Design the slider that spreads and folds the three legs of a music stand and locks them. It runs on a powder-coated tube of 14 mm. From the centre of its underside, the legs' 3.1 mm rivets lie at a radius of 19 mm and a height of 12 mm, 120° apart. The legs are 10 mm wide and 2 mm thick, also coated, and swing in radial planes from 2° to 69° off the tube. An M5 screw, midway between two legs and 20 mm up, presses on the tube with 500 N; its knob comes to within 21.5 mm of the axis. The spread legs push the slider upward with about 62 N in all, which only this clamp resists. Pupils handle it daily, and 100,000 are made a year.

A bore, three slots and a threaded clamp in one piece suit moulding, and the screw's pull suits a stiff plastic: PA6-GF30, injection moulded round a steel M5 nut.

The bore measures 14.5 mm at the top and opens to 15.1 mm below, so that the core draws out. The leg slots are 2.4 mm wide at the rivets, which leaves 0.2 mm per face for powder. The lugs are about 9 mm across there, so each leg has some 3.3 mm of plastic on either side.

The nut sits 8.9 mm from the axis and pulls on about 4 mm of plastic outside it: 500 N / 32 mm² = 16 MPa. The boss ends at 18 mm, clear of the knob. Screw tip and bore together hold 2 × 0.15 × 500 = 150 N against the 62 N.

The 3.4 mm rivet holes cross the slots and are drilled after moulding, which saves three slides in the mould.

CAD program (CadQuery, mm):

```python
"""Runner."""

import math
import cadquery as cq

THICK = 2
COAT = 0.2  # room for powder on each face of a leg
RIVET_HOLE = 3.4
M5_HOLE = 5.4
M5_FLATS = 8
NUT_H = 4.7
RUNNER_BORE = 14.5
DRAFT, CORE_DRAFT = 1, 0.6
LEAN = math.tan(math.radians(CORE_DRAFT))
RUNNER_SCREW = 20
WALL = 2.8
NUT_AT, NUT_BOSS_L, NUT_BOSS_W = 8.9, 18, 13.6  # the nut is moulded in
RUNNER_R, RUNNER_H, LUG_W, LUG_END, LUG_DROP, LUG_BLEND = 10.6, 28, 9.4, 28, 7, 5
PIVOT_R, LEG_PIVOT_Z = 19, 12  # the legs' rivets, from the axis and from the underside
LUG_ANGLES = (60, 180, 300)
BOSS_BLEND = 2


def nut_room(height):
    """Room of the moulded-in nut on the +x side, with the screw's hole, the groove of the core that backs it, and a hollow below."""
    top, face = height + M5_HOLE / 2 + 0.5, NUT_AT + NUT_H
    nut = hexagon(NUT_H).rotate((0, 0, 0), (0, 1, 0), 90).translate((NUT_AT, 0, height))
    screw = cq.Workplane("YZ", origin=(face, 0, height)).circle(M5_HOLE / 2).extrude(NUT_BOSS_L)
    groove_l = NUT_AT + top * LEAN
    groove = (
        cq.Workplane("XY", origin=(groove_l / 2, 0, 0))
        .rect(groove_l, M5_HOLE)
        .extrude(top, taper=CORE_DRAFT)
    )
    hollow_l = NUT_BOSS_L - NUT_AT - 2 * WALL
    hollow = (
        cq.Workplane("XY", origin=(NUT_BOSS_L - WALL - hollow_l / 2, 0, 0))
        .placeSketch(cq.Sketch().rect(hollow_l, NUT_BOSS_W - 2 * WALL).vertices().fillet(1))
        .extrude(height - M5_FLATS / 2 - WALL, taper=CORE_DRAFT)
    )
    return nut.union(screw).union(groove).union(hollow)


def tail_outline(z):
    """Outline at height z of the round hub and the lug on the -x side."""
    inset = z * math.tan(math.radians(DRAFT))
    reach = RUNNER_R + LUG_BLEND
    blend_y = LUG_W / 2 + LUG_BLEND
    blend_x = -math.sqrt(reach**2 - blend_y**2)
    r, w, end = RUNNER_R - inset, LUG_W / 2 - inset, LUG_END + 2 - inset
    hub_x, hub_y = r * blend_x / reach, r * blend_y / reach
    return (
        cq.Workplane("XY", origin=(0, 0, z))
        .moveTo(-end, -w)
        .lineTo(blend_x, -w)
        .tangentArcPoint((hub_x, -hub_y), relative=False)
        .threePointArc((r, 0), (hub_x, hub_y))
        .tangentArcPoint((blend_x, w), relative=False)
        .lineTo(-end, w)
        .close()
        .val()
    )


def nose_outline(z):
    """Outline at height z of the nut boss and the two lugs beside it."""
    inset = z * math.tan(math.radians(DRAFT))
    c, s = math.cos(math.radians(60)), math.sin(math.radians(60))

    def on_lug(along, across):
        return along * c + across * s, along * s - across * c

    w, end = LUG_W / 2 - inset, LUG_END + 2 - inset
    front, side = NUT_BOSS_L - inset, NUT_BOSS_W / 2 - inset
    blend_across = LUG_W / 2 + BOSS_BLEND
    blend_along = (NUT_BOSS_W / 2 + BOSS_BLEND + blend_across * c) / s
    blend_x = on_lug(blend_along, blend_across)[0]
    corner_x, corner_y = NUT_BOSS_L - BOSS_BLEND, NUT_BOSS_W / 2 - BOSS_BLEND
    heel, tip1, tip2, root = on_lug(0, -w), on_lug(end, -w), on_lug(end, w), on_lug(blend_along, w)
    return (
        cq.Workplane("XY", origin=(0, 0, z))
        .moveTo(*heel)
        .lineTo(*tip1)
        .lineTo(*tip2)
        .lineTo(*root)
        .tangentArcPoint((blend_x, side), relative=False)
        .lineTo(corner_x, side)
        .tangentArcPoint((front, corner_y), relative=False)
        .lineTo(front, -corner_y)
        .tangentArcPoint((corner_x, -side), relative=False)
        .lineTo(blend_x, -side)
        .tangentArcPoint((root[0], -root[1]), relative=False)
        .lineTo(tip2[0], -tip2[1])
        .lineTo(tip1[0], -tip1[1])
        .lineTo(heel[0], -heel[1])
        .close()
        .val()
    )


def runner_body():
    # what falls away over each lug
    ridge, brow = (PIVOT_R - 1, RUNNER_H), (LUG_END - 1.2, RUNNER_H - LUG_DROP)
    shoulder = (
        cq.Workplane("XZ")
        .polyline([(LUG_END, 0), (2 * LUG_END, 0), (2 * LUG_END, 2 * RUNNER_H), (0, 2 * RUNNER_H), (0, RUNNER_H), ridge, brow])
        .close()
        .extrude(LUG_W, both=True)
        .edges(cq.selectors.BoxSelector((ridge[0] - 0.5, -1, brow[1] - 0.5), (brow[0] + 0.5, 1, ridge[1] + 0.5)))
        .fillet(LUG_BLEND)
    )
    tail = cq.Solid.makeLoft([tail_outline(0), tail_outline(RUNNER_H)], True)
    nose = cq.Solid.makeLoft([nose_outline(0), nose_outline(RUNNER_H)], True)
    body = cq.Workplane(obj=tail).union(cq.Workplane(obj=nose))
    for angle in LUG_ANGLES:
        body = body.cut(shoulder.rotate((0, 0, 0), (0, 0, 1), angle))
    return (
        body.faces(">Z")
        .edges()
        .filter(lambda e: abs(e.startPoint().Length - e.endPoint().Length) > 0.5)
        .fillet(1)
    )


def hexagon(height):
    r, c = M5_FLATS / 2, 0.5
    turned = (
        cq.Workplane("XZ")
        .polyline([(0, 0), (r, 0), (r + 0.87, c), (r + 0.87, height - c), (r, height), (0, height)])
        .close()
        .revolve(360, (0, 0, 0), (0, 1, 0))
    )
    return (
        cq.Workplane("XY")
        .polygon(6, M5_FLATS / math.cos(math.radians(30)))
        .extrude(height)
        .intersect(turned)
    )


roof = RUNNER_H - WALL
slot_side = (
    cq.Workplane("XZ")
    .polyline([(0, 0), (LUG_END + 1, 0), (LUG_END + 1, roof - LUG_DROP - 1), (PIVOT_R - 1, roof), (0, roof)])
    .close()
    .extrude(LUG_W, both=True)
)
rivet = (
    cq.Workplane("XZ", origin=(PIVOT_R, 0, LEG_PIVOT_Z))
    .circle(RIVET_HOLE / 2)
    .extrude(LUG_W, both=True)
)
leg_slot = (
    cq.Workplane("XY", origin=(RUNNER_R - 0.5 + LUG_END / 2, 0, 0))
    .rect(LUG_END, THICK + 2 * COAT + 2 * LEG_PIVOT_Z * LEAN)
    .extrude(roof, taper=CORE_DRAFT)
    .intersect(slot_side)
    .union(rivet)
)

runner = runner_body().cut(
    cq.Workplane(obj=cq.Solid.makeCone(RUNNER_BORE / 2 + RUNNER_H * LEAN, RUNNER_BORE / 2, RUNNER_H))
)
for angle in LUG_ANGLES:
    runner = runner.cut(leg_slot.rotate((0, 0, 0), (0, 0, 1), angle))
runner = runner.cut(nut_room(RUNNER_SCREW))

result = runner
```
